Three servo motors drive a robot's wrist through gears, and this case holds them behind the elbow housing: seen along the drive axis, the motors stand 130 mm from it at 90°, 205° and 335°, each with a 180 mm square flange, a 114.3 mm pilot and four M12 on 200 mm, with their faces 165 mm behind the joint. The joint has nine M10 on a 230 mm circle, at each motor's angle and 18° to either side, and two 10 mm dowels at 30° and 150°; the wheels on the drive axis reach 145 mm behind it and up to 100 mm from the axis, and the motors' pinions are up to 110 mm across. An M8 thread between the two lower motors, 124 mm straight below the drive axis, takes a pillar that holds one motor's leads. Each motor weighs 17 kg and reacts 25 N m, or 43 N m when its brake grips, the room must hold grease and let it be renewed, and 300 cases are needed a year.

Gear mesh decides this part: all three pilots must lie true to the drive axis. I bore them in one set-up and hold their positions to 0.07 mm, against 0.2 mm of backlash in each mesh.

The loads are small, so grey iron is enough; it casts and machines easily. The case is sand cast with the motor wall down. That wall is 16 mm thick, which gives the M12 screws 16 mm of thread and leaves 4 mm to the gears' end screw. The two lower motors clear the upper one's flange by 5 mm.

From the wide motor wall the case narrows in a cone to the round joint. The M10 screws enter from behind through the open pilots, before the motors go on, and their heads sit in counterbores inside the cone, so no outer flange is needed.

An O-ring groove surrounds each pilot, and two M10 threads, one high and one low on opposite sides, are the grease inlet and outlet. The M12 and M8 threads break through into the room outside the O-rings, so they are sealed with thread lock or sealant, and the joint is laid in liquid gasket.

The part in CadQuery (millimetres):

```python
"""Wrist gearcase.

The origin is the elbow's pivot, with x forward and z up: the drive axis runs along x at y = 0, z = 250,
and the joint lies at x = -335. Angles run from +y toward +z.
"""

import math
import cadquery as cq

LEAD = 1            # lead-in chamfer of seats and spigots
CORD = 2.5          # of all O-rings
GLAND = (3.3, 2)    # width and depth of a groove that squeezes it by 20 %
RIM = 1.5           # round or chamfer at the rim of a milled pad, where a hand meets it
DRAFT = 1           # degrees, of cast walls; the castings' inside corners get R3 on the pattern


def polar(r, angle, at=(0, 0)):
    return at[0] + r * math.cos(math.radians(angle)), at[1] + r * math.sin(math.radians(angle))


def circle_of(d, angles, at=(0, 0)):
    """Points on a pitch circle: at the given angles, or so many evenly spaced and straddling the first axis."""
    if isinstance(angles, int):
        angles = [(k + 0.5) * 360 / angles for k in range(angles)]
    return [polar(d / 2, a, at) for a in angles]


def box(u0, v0, u1, v1, r=0):
    return [(u0, v0, r), (u1, v0, r), (u1, v1, r), (u0, v1, r)]


def both_sides(half):
    """Closes an outline that is symmetric about u = 0."""
    return half + [(-c[0], *c[1:]) for c in reversed(half)]


FOREARM_RISE = 250
FORE = (0, FOREARM_RISE)
DOWEL_SLIP_D = 10.05
MOTOR_PILOT = 114.3
MOTOR_BOLTS = 200
MOTOR_RING = 122   # bore of the O-ring in the face round a motor's pilot
HOUSING_REAR = -335
WRIST_MOTOR_X, WRIST_CENTRES = -500, 130
ROOM_REAR = -484
WRIST_TRAINS = {4: 90, 5: 205, 6: 335}   # axis: direction of its motor
WRIST_MOTORS = [polar(WRIST_CENTRES, angle, FORE) for angle in WRIST_TRAINS.values()]
GEARCASE_BOLTS = circle_of(230, [angle + a for angle in WRIST_TRAINS.values() for a in (-18, 0, 18)], FORE)
GEARCASE_DOWELS = circle_of(230, [30, 150], FORE)
GEARCASE_OUTLINE = both_sides([(212, 102, 28), (212, 290, 24), (104, 362, 30), (100, 490, 28)])
GEARCASE_ROOM = both_sides([(198, 116, 20), (198, 282, 20), (90, 354, 30), (86, 476, 20)])
GEARCASE_CONE = [(0, -520), (272, -520), (270, -408), (128, -348, 20), (127.5, HOUSING_REAR), (0, HOUSING_REAR)]
GEARCASE_INNER_CONE = [(0, ROOM_REAR), (270, ROOM_REAR), (270, -422), (103, -352), (103, -320), (0, -320)]
GEARCASE_TOOLING = circle_of(230, [angle + 9 for angle in WRIST_TRAINS.values()], FORE)


def outline(workplane, corners):
    """Draws a closed outline of corners (u, v) or (u, v, radius)."""
    points = [cq.Vector(c[0], c[1]) for c in corners]
    for k, corner in enumerate(corners):
        here, r = points[k], corner[2] if len(corner) > 2 else 0
        back = (points[k - 1] - here).normalized()
        ahead = (points[(k + 1) % len(points)] - here).normalized()
        half = back.getAngle(ahead) / 2
        leg = r / math.tan(half)
        start = here + back * leg
        workplane = workplane.lineTo(start.x, start.y) if k else workplane.moveTo(start.x, start.y)
        if r:
            middle = here + (back + ahead).normalized() * (r / math.sin(half) - r)
            end = here + ahead * leg
            workplane = workplane.threePointArc((middle.x, middle.y), (end.x, end.y))
    return workplane.close()


def across(x):
    """The workplane square to the drive axis at x, with (y, z) as its coordinates."""
    return cq.Workplane("YZ", origin=(x, 0, 0))


def spun(corners):
    """A half section (radius, x) revolved about the drive axis."""
    return outline(cq.Workplane("YX", origin=(0, 0, FOREARM_RISE)), corners).revolve(360, (0, 0), (0, 1))


# casting
room = outline(across(ROOM_REAR), GEARCASE_ROOM).extrude(-300 - ROOM_REAR, taper=DRAFT).intersect(spun(GEARCASE_INNER_CONE))
plug_boss = (
    outline(cq.Workplane("XZ", origin=(0, -90, 0)), box(-460, 366, -396, 424, 8))
    .extrude(18, taper=DRAFT)
    .faces("<Y").edges().fillet(2)
)
casting = (
    outline(across(WRIST_MOTOR_X), GEARCASE_OUTLINE)
    .extrude(HOUSING_REAR - WRIST_MOTOR_X, taper=DRAFT)
    .intersect(spun(GEARCASE_CONE))
    .union(plug_boss)
    .cut(room)
    .faces("<X").edges().chamfer(RIM)
)

# motor seats, with their lead-in
rear = across(WRIST_MOTOR_X)
gearcase = (
    casting
    .cut(rear.pushPoints(WRIST_MOTORS).circle(MOTOR_PILOT / 2).extrude(16))
    .faces("<X").edges(cq.selectors.RadiusNthSelector(-1)).chamfer(LEAD)
)

# M12 threads for the motors, and the M8 thread of the clip
motor_threads = [p for at in WRIST_MOTORS for p in circle_of(MOTOR_BOLTS, 4, at)]
gearcase = (
    gearcase
    .cut(rear.pushPoints(motor_threads).circle(10.3 / 2).extrude(23.5))
    .cut(rear.pushPoints(motor_threads).circle(12 / 2).extrude(20))
    .cut(rear.pushPoints([(0, 126)]).circle(8 / 2).extrude(16))
)

# counterbored M10 screws, dowels and tooling holes in the joint
screws = across(-372)
joint = across(HOUSING_REAR)
gearcase = (
    gearcase
    .cut(screws.pushPoints(GEARCASE_BOLTS).circle(18 / 2).extrude(21))
    .cut(screws.pushPoints(GEARCASE_BOLTS).circle(11 / 2).extrude(37))
    .cut(joint.pushPoints(GEARCASE_DOWELS).circle(DOWEL_SLIP_D / 2).extrude(-14))
    .cut(joint.pushPoints(GEARCASE_TOOLING).circle(6.8 / 2).extrude(-28))
)

# M10 threads of the plug and the outlet
gearcase = (
    gearcase
    .cut(cq.Workplane("XZ", origin=(0, -108, 0)).pushPoints([(-442, 398)]).circle(10 / 2).extrude(-24))
    .cut(cq.Workplane("XZ", origin=(0, 212, 0)).pushPoints([(-460, 150)]).circle(10 / 2).extrude(16))
)

# O-ring grooves round the motors' pilots
result = gearcase.cut(
    rear.pushPoints(WRIST_MOTORS)
    .circle((MOTOR_RING + CORD + GLAND[0]) / 2)
    .circle((MOTOR_RING + CORD - GLAND[0]) / 2)
    .extrude(GLAND[1])
)
```
